Under the tails of a 49-key organ manual, something must anchor one return spring per key; two manuals an instrument make 1,200 pieces a year. Measured in mm from the key fronts (x back), the bass end (y negative toward the treble) and the white key tops (z up), the springs have 0.6 mm wire, stand at x 205 for white keys and x 200 for black, and pull up with 8.2 N at most. Each is in the middle of its key's slot; from y 0 the slots are 14.1 wide for C to E and 13.43 for F to B, repeating to top C within 681.5. The anchor joins the rear of a steel wall at x 188.4, which rises from z −38 to a row of rod knuckles that begins at z −15. It rests on three ribs at z −38, with M3 screws from above at x 215, y −24/−332/−640. From x 184.4 to 209.5 the ribs are cut 6 mm lower, which leaves room under the springs.

Forty-nine springs pull up with about 400 N together, so the anchor is steel: an angle of 1.2 mm DC01, 679.5 mm long. It is laser cut, because the holes set the spring pitch, then bent, welded to the wall and blackened after welding.

Each spring gets two 2 mm holes with a 2.4 mm bridge between them, and its hook goes round the bridge. No separate pins or eyes are needed. White and black keys have their pairs in two rows, 5 mm apart.

The upright leg ends at z −17, 2 mm below the knuckles. The flat leg reaches back to x 220, behind the springs, so that its three 3.6 mm screw holes can be reached from above. A spring pulls about 14 mm behind the bend. Over one key's width of 13.9 mm that gives 8.2 × 14.2 / (13.9 × 1.2² / 6) = 35 MPa, which is low for this steel.

CAD program (CadQuery, mm):

```python
"""Spring rail. Each spring hooks round the bridge between two holes."""

import cadquery as cq

T, R = 1.2, 1.2  # thickness, inside radius
BEND = T + R
M3_CLEAR = 3.6
OCTAVE = 164.5
WHITE = OCTAVE / 7
NOTES = "C C# D D# E F F# G G# A A# B".split() * 4 + ["top C"]
SLOTS = [3 * WHITE / 5] * 5 + [4 * WHITE / 7] * 7  # widths at the rear, C to B
SLOT_Y = [-(n // 12 * OCTAVE + sum(SLOTS[:n % 12]) + SLOTS[n % 12] / 2) for n in range(len(NOTES))]
SPAN = 4 * OCTAVE + WHITE
PIVOT_X = 190
BORE_D = 3.2
SPRING_X = {"white": 205, "black": 200}  # equal touch from one spring
TROUGH_Z = -38
COMB_Z = -15
WALL_X = PIVOT_X - BORE_D / 2
SPRING_RAIL_REAR, SPRING_HOLE_D, SPRING_BRIDGE = 220, 2, 2.4
FRAME_INSET = 1
FRAME_LENGTH = SPAN - 2 * FRAME_INSET
FRAME_SCREW_X, RIBS_Y = 215, (-33, -341, -649)
FRAME_SEATS = [(FRAME_SCREW_X, y + 9) for y in RIBS_Y]

SPRING_SEATS = [(SPRING_X["black" if "#" in note else "white"], y) for note, y in zip(NOTES, SLOT_Y)]
SPRING_HOLES = [(x + side * (SPRING_BRIDGE + SPRING_HOLE_D) / 2, y) for x, y in SPRING_SEATS for side in (-1, 1)]

# Section of folded sheet
rail = (
    cq.Workplane("XZ")
    .workplane(offset=FRAME_INSET)
    .moveTo(WALL_X, COMB_Z - 2)
    .lineTo(WALL_X, TROUGH_Z + BEND)
    .tangentArcPoint((WALL_X + BEND, TROUGH_Z), relative=False)
    .lineTo(SPRING_RAIL_REAR, TROUGH_Z)
    .lineTo(SPRING_RAIL_REAR, TROUGH_Z + T)
    .lineTo(WALL_X + BEND, TROUGH_Z + T)
    .tangentArcPoint((WALL_X + T, TROUGH_Z + BEND), relative=False)
    .lineTo(WALL_X + T, COMB_Z - 2)
    .close()
    .extrude(FRAME_LENGTH)
)

# Holes through the sheet
floor = cq.Workplane("XY", origin=(0, 0, TROUGH_Z))
rail = (
    rail.copyWorkplane(floor)
    .pushPoints(SPRING_HOLES)
    .circle(SPRING_HOLE_D / 2)
    .cutBlind(T)
    .copyWorkplane(floor)
    .pushPoints(FRAME_SEATS)
    .circle(M3_CLEAR / 2)
    .cutBlind(T)
)

result = rail
```
